- A toy drone holds its height by a pressure sensor on its flight board. This piece keeps propeller wash and sunlight off the sensor's port, yet lets slow changes of air pressure through.
- Sensor, the datum: up to 2.5 x 2.5 mm and 1 mm high, its port on top.
- Board: flat round the sensor; its nearest edge lies 4.1 mm from the sensor's centre. The piece is glued to the board.
- Above: the underside of the body's back, at least 5 mm over the board. It flexes when the toy is gripped and must not press on the port.
- No load but its own weight and the shaking of flight.
- Quantity: 100,000 a year.

Open-cell foam breaks up gusts and shades the port, while still air seeps through its pores. A closed-cell sheet would seal the port.

A 5 mm square covers the largest sensor with 1.25 mm to spare on each side, so it still covers when laid on slightly off centre. Its edge stays 4.1 − 2.5 = 1.6 mm inside the board's edge. Dots of glue on the board, beside the sensor and as high as it, hold the foam's rim against the shaking of flight. No glue may get on the port or on the foam over it, as it would seal the port.

The sheet is 3 mm thick. Even riding on a 1 mm sensor it reaches 4 mm above the board, at least 1 mm short of the back, so a squeezed body can give by that much before it presses on it. Corners of 0.5 mm radius suit a steel-rule die, which cuts the piece from sheet in one stroke.

CAD program (CadQuery, mm):

```python
"""Sensor foam."""

import cadquery as cq

FOAM_SIZE = 5
FOAM_T = 3

result = (
    cq.Workplane("XY")
    .rect(FOAM_SIZE, FOAM_SIZE)
    .extrude(FOAM_T)
    .edges("|Z")
    .fillet(0.5)
)
```
